The front of a benchtop mill's base needs a nose that hides screws and gives pupils no edge to catch on. One per machine, 200 a year.

Datum: y forward from the base's front face, z up from the bench. The base is 512 wide and its deck is at z 107. A 1.5 thick flap from another cover, 302 wide, lies on the middle of its front face, with two screw heads that stand out to y 3.7 at z 86. Flat cheeks that lie against the base's flanks will be welded to both ends of your piece, and they carry the fixing screws. The table passes above at z 183.

There is room for 60 in front. Expect chips, cutting mist and people leaning on it with 200 N.

A plain box front would put a square edge at hand height. I fold one 1.5 mm steel sheet twice instead: a 17 mm flat top level with the deck, a slope that falls 38 mm over 21 mm, and an upright front at y 40. The two bends of about 61° and 29° also stiffen the 512 mm width, and chips slide off the slope.

The top edge stops 0.3 mm short of the flap, so the coated parts don't bind. Beside the flap, for 105 mm at each end, this leaves a slot of 1.8 mm to the base, and fine chips can drop through it to the bench. The lower edge stays 1 mm off the bench. The screw heads have ample room behind the slope.

There are no holes, since the cheeks hold the cover; both ends are cut square for their welds. Laser and press brake need no tool of their own. How far the front gives under a 200 N push has to be tried with the cheeks on.

The part in OpenSCAD (millimetres):

```openscad
// Front cover. Here y runs backward from the base's front face, so the cover lies at negative y; z is up from the bench.

$fn = 96;

SHEET = 1.5;
BEND_R = 1.5;
BASE_W = 512;
BASE_H = 107;
APRON_DEPTH = 40;
APRON_TOP = 19;
APRON_KNEE = 69;
APRON_FOOT = 1;
APRON_BACK = -SHEET - 0.3;

eps = 1;
run_out = 10;  // the bent section runs on past both edges, then is trimmed

// The space behind the apron's front face, set in by inset, with its corners rounded.
module behind_apron(inset, radius) {
    offset(r = radius)
        offset(delta = -inset - radius)
            polygon([
                [run_out, BASE_H],
                [-APRON_TOP, BASE_H],
                [-APRON_DEPTH, APRON_KNEE],
                [-APRON_DEPTH, -run_out],
                [run_out, -run_out]
            ]);
}

// The section of the bent sheet: x is the part's y, y its z.
module folded() {
    intersection() {
        difference() {
            behind_apron(0, BEND_R + SHEET);
            behind_apron(SHEET, BEND_R);
        }
        translate([-APRON_DEPTH - eps, APRON_FOOT])
            square([APRON_DEPTH + eps + APRON_BACK, BASE_H - APRON_FOOT + eps]);
    }
}

rotate([90, 0, 90])
    linear_extrude(BASE_W, center = true)
        folded();
```
